Four of these stand between a reel's aluminium frame and its stainless foot, one round each M3 screw, so 12,000 are needed a year. The frame has a flat spot-face, 7 mm in diameter and about 0.8 mm deep at its centre, at each screw. The frame's underside is round, so toward the nearer end of the foot, front or rear, the flat runs out 2.7 mm from the screw's axis. The foot's flat top lies 5.2 mm below the spot-face, and the gap must stay equal at all four or the foot will rock.

The screw's clamping force goes through the piece. When a fish pulls at 200 N, the reel tips and adds about 300 N of compression to each of the two front ones. They are in plain view and get wet with salt water at every use.

Since the foot must not rock, length is the one dimension that matters here: 5.2 mm, with both ends square. I part the spacers off on a lathe from 316 stainless, then tumble and passivate them; 316 stands up to salt without a coating that the screw's clamping could crush.

The outside is 6.35 mm, a stock bar size, which leaves 0.3 mm to the wall of the spot-face. Where the flat runs out, the spacer overhangs it by 0.5 mm, which costs 1.2 mm² of its seat. The bore is 3.3 mm, which clears the M3 screw by 0.15 mm a side.

That ring has an area of 23 mm², so 300 N adds only 13 MPa. The aluminium under it bears on 22 mm² and carries its 14 MPa easily too. A plain tube has no right way up, which helps when four have to be held in place while the foot goes on.

The part in CadQuery (millimetres):

```python
"""Foot spacer."""

import cadquery as cq

FOOT_SEAT = -40.6
FOOT_TOP = -45.8
FOOT_SCREW = 3

bore = FOOT_SCREW + 0.3
outside = 6.35
length = FOOT_SEAT - FOOT_TOP

result = cq.Workplane("XY").circle(outside / 2).circle(bore / 2).extrude(length)
```
